Join the drone's folding propeller to its motor. Take z aft from the motor's mounting face. The shaft is 5 mm, ends at z 16, and has a flat 2 mm from its axis from z 3 on. A clip on the shaft, 9 mm across, reaches z 0.75. A 3 mm firewall lies on the mounting face with a 13 mm hole; the motor goes in from the front with this part already on it.

The propeller's hub is 10 mm thick, from z 22 to 32, bored 6.02 mm. An M3 screw in the hub bears on your part at z 26. Behind the hub a nut with 10 mm of M6 thread clamps it. The propeller's drag would undo a right-hand thread. Peak torque is 0.55 N m, top speed 12,000 rpm. Make 60 a year.

The part is a socket for the shaft and a stud for the hub on one axis, so I turn it from 6061-T6 bar. Trueness matters at 12,000 rpm.

The body is 12 mm across and clears the 13 mm hole. It runs from z 1.5, just off the clip, to a shoulder at z 22 that seats the hub. The bore is 5.02 mm and 15.5 mm deep, 1 mm more than the shaft needs. The wall is 3.5 mm, enough for seven turns of M3. Two set screws at z 7 and 12.5 bear on the flat.

The 6 mm stud ends at z 40, 8 mm beyond the hub. Its M6 thread is left-hand and only 11 mm long, so the hub's screw bears on plain metal. Even if all the torque reached the thread's 4.8 mm root, 0.55 N m would give only about 25 MPa in shear.

The part in build123d (millimetres):

```python
"""Prop adapter. Z runs aft from the middle of the hub, which is 27 mm aft of the motor's mounting face."""

from build123d import *

YOKE = (48, 14, 10)
ADAPTER = (12, -25.5)
ADAPTER_BORE = (5.02, 15.5)
STUD_D = 6
STUD_END = 13
SET_SCREWS = (-20, -14.5)


def peg(d, start, way, length):
    return Solid.make_cylinder(d / 2, length, Plane(start, z_dir=way))


d, front = ADAPTER
with BuildPart() as adapter:
    add(peg(d, (0, 0, front), (0, 0, 1), -YOKE[2] / 2 - front))
    add(peg(STUD_D, (0, 0, -YOKE[2] / 2), (0, 0, 1), STUD_END + YOKE[2] / 2))
    chamfer(adapter.edges().filter_by(GeomType.CIRCLE).sort_by(Axis.Z)[-1], 0.7)
    add(peg(ADAPTER_BORE[0], (0, 0, front), (0, 0, 1), ADAPTER_BORE[1]), mode=Mode.SUBTRACT)
    chamfer(adapter.edges().filter_by(GeomType.CIRCLE).group_by(Axis.Z)[0], 0.3)
    add([peg(3, (0, 0, z), (1, 0, 0), d) for z in SET_SCREWS], mode=Mode.SUBTRACT)

result = adapter.part
```
